- Live terminal between a winding's lead and the site's cable lug. Eight to a transformer, 16,000 a year.
- Datum: mid-height of the insulating bar's front face.
- Bar: 40 high, 9.5 thick; a 6.6 mm bolt hole 10.5 below the datum and an 8.3 mm hole 10 above it.
- Lead: aluminium, up to 20 wide, welded to six of the eight; the other two take a flexible jumper on the link's bolt. Its underside is 50.4 above the datum and its end 12 behind the bar's face.
- Lug: M8 bolt 64 below; a rib on its back, 90.4 below, must find an edge to hook on.
- Removable link: M6 bolt with a 6 mm square neck, 39 below, tightened from the front only.
- Next strap: centred 82 mm away.
- Current to 208 A. Tightening the cable puts 31 N m on the lug.

At 16,000 a year a strip die pays, and it can pierce, form and bend the strap in one tool. I take aluminium 1350 for its conductivity and because it welds to the lead.

The section is 34 x 6.35 mm. Beside the 8.4 mm lug hole 163 mm² is left, so 208 A gives 1.3 A/mm². The strap stands against the bar and bends back over its top at 10 mm inside radius, so the lead lies flat on the tail with a 12 mm lap.

One bolt alone would let the strap swivel under 31 N m. A peg 8 mm across is half-sheared out of the back, 3.2 high, and sits in the bar's upper hole. At 20.5 mm from the bolt it takes 1.5 kN, about 30 MPa in shear. The lower end stops at 90, where the lug's rib hooks past it.

A 6.5 mm square hole holds the link bolt's neck. The strap is tinned for its contacts, except on the tail, which is welded.

CAD program (CadQuery, mm):

```python
"""Terminal strap. The origin lies on the middle line of the bar's face."""

import cadquery as cq

M5 = 5
M6 = 6
M8 = 8
M10 = 10
CLEAR = {M5: 5.5, M6: 6.6, M8: 9, M10: 11}
ROUNDING = 3  # corners at both ends of the strap
SQUARE_HOLE, SQUARE_HOLE_R = 6.5, 0.5  # it holds the link bolt's square neck against turning
BAR_Y = 177
STRAP, STRAP_R, STRAP_BOLT_Z, STRAP_BEND_Z = 6.35, 10, -10.5, 34
STRAP_W, STRAP_END_Z, TAIL_Y, LINK_Z, LUG_Z = 34, -90, 153, -39, -64
PEG_D = 8
PEG_H = 3.2
PEG_Z = 10
TAIL_Z = STRAP_BEND_Z + STRAP_R + STRAP
LUG_HOLE = 8.4

tail = TAIL_Z - STRAP
strap = (
    cq.Workplane("YZ")
    .moveTo(0, STRAP_END_Z)
    .lineTo(0, STRAP_BEND_Z)
    .tangentArcPoint((STRAP_R, tail), relative=False)
    .lineTo(BAR_Y - TAIL_Y, tail)
    .lineTo(BAR_Y - TAIL_Y, TAIL_Z)
    .lineTo(STRAP_R, TAIL_Z)
    .tangentArcPoint((-STRAP, STRAP_BEND_Z), relative=False)
    .lineTo(-STRAP, STRAP_END_Z)
    .close()
    .extrude(STRAP_W / 2, both=True)
    .edges("(|Y and <Z) or (|Z and >Y)")
    .fillet(ROUNDING)
)

round_holes = (
    cq.Workplane("XZ")
    .moveTo(0, STRAP_BOLT_Z)
    .circle(CLEAR[M6] / 2)
    .moveTo(0, LUG_Z)
    .circle(LUG_HOLE / 2)
    .extrude(STRAP)
)
square_hole = (
    cq.Workplane("XZ")
    .moveTo(0, LINK_Z)
    .rect(SQUARE_HOLE, SQUARE_HOLE)
    .extrude(STRAP)
    .edges("|Y")
    .fillet(SQUARE_HOLE_R)
)
strap = strap.cut(round_holes).cut(square_hole)

peg = cq.Workplane("XZ", origin=(0, 0, PEG_Z)).circle(PEG_D / 2).extrude(-PEG_H)
strap = strap.union(peg).cut(peg.translate((0, -STRAP, 0)))

result = strap
```
